Design the mount that holds a small stepper motor and lets its belt be tensioned. Positions are (across, up) from the motor's axis.

- Motor: 42 mm square, 22 mm pilot 2 mm high, M3 on a 31 mm square; 0.16 N m, 0.18 kg.
- Support: three 7 mm posts, tapped M3, at (−25.5, 0), (25.5, −15.5) and (25.5, 15.5). Screws with 7 mm washers go in from the motor's side.
- Driven shaft: 6 mm, at (−22, −28), passing the mount. The face of its pulley, 19.9 mm in diameter, lies 1 mm behind the posts' ends.
- Endless toothed belt, on a motor pulley of 5.1 mm pitch radius. It needs 1 mm of adjustment either way along the line of centres.
- Enclosed and dry. 400 a year.

The motor's torque pulls the belt with at most 0.16/0.0051 = 31 N. The plate bears the tension of both runs: with each set as tight as that, they draw the motor toward the shaft with 2 × 31 = 62 N, close to the plate's own plane. The motor is light, so a flat 2 mm aluminium plate on three posts is enough. It is as thick as the motor's pilot is high, so the pilot does not stand out toward the pulley. The pan heads of the motor's screws do, by 2.4 mm; the one nearest the driven pulley clears its rim by 0.4 mm when the motor is closest to the shaft.

Tension comes from the plate itself. Its three fixing holes are slots, 3.2 mm wide with 2 mm between their end centres, and all lie at 52° to the horizontal, along the line from motor to shaft. The motor therefore moves straight away from the shaft, 1 mm either way, without turning.

The slots lie 25.5 mm to the sides, so the washers clear the motor's body by 1 mm in the middle position. The corner toward the shaft is cut back and stays more than 5 mm from it at either end of the slots.

Laser cutting makes slots and outline in one pass; tumbling takes off the burrs.

The part in build123d (millimetres):

```python
"""Motor plate. Carries the motor; its slots tension the belt. The corner toward the driven shaft is cut back, and clears it over all their length."""

import math
from build123d import *

CLEAR = {3: 3.4, 4: 4.5, 6: 6.6, 8: 8.4}
RAIL_Z = 224
MODULE = 1
RACK_D = 12
RACK_DROP = 11
ARM_Z = 180
RACK_Z = RAIL_Z - RACK_DROP - ARM_Z
TEETH = 24
PINION_R = MODULE * TEETH / 2
RACK_PLAY = 0.1  # the driven shaft lies higher by as much
SHAFT_Z = RACK_Z + RACK_D / 2 - MODULE + PINION_R + RACK_PLAY
MOTOR = 42
MOTOR_PILOT = 22
MOTOR_SCREWS = 31
MOTOR_HOLES = [(x * MOTOR_SCREWS / 2, y * MOTOR_SCREWS / 2) for x in (-1, 1) for y in (-1, 1)]
X_MOTOR_AT = (22, 78.1)
MOTOR_PLATE_T, MOTOR_PLATE_POSTS, MOTOR_PLATE_SLOT, MOTOR_PLATE_CUT = 2, [(-25.5, 0), (25.5, -15.5), (25.5, 15.5)], 2, 5.5
CUT = Mode.SUBTRACT

along = math.degrees(math.atan2(X_MOTOR_AT[1] - SHAFT_Z, X_MOTOR_AT[0]))
with BuildPart() as plate:
    with BuildSketch() as outline:
        ear, side = MOTOR_PLATE_POSTS[0][0] - 5, MOTOR_PLATE_POSTS[1][0] + 5
        Polygon((ear, -6), (MOTOR_PLATE_CUT - MOTOR / 2, -MOTOR / 2), (side, -MOTOR / 2), (side, MOTOR / 2), (-MOTOR / 2, MOTOR / 2), (ear, 6), align=None)
        fillet(outline.vertices(), 2)
        Circle(MOTOR_PILOT / 2 + 0.15, mode=CUT)
        with Locations(*MOTOR_HOLES):
            Circle(CLEAR[3] / 2, mode=CUT)
        with Locations(*MOTOR_PLATE_POSTS):
            SlotCenterToCenter(MOTOR_PLATE_SLOT, 3.2, rotation=along, mode=CUT)
    extrude(amount=MOTOR_PLATE_T)

result = plate.part
```
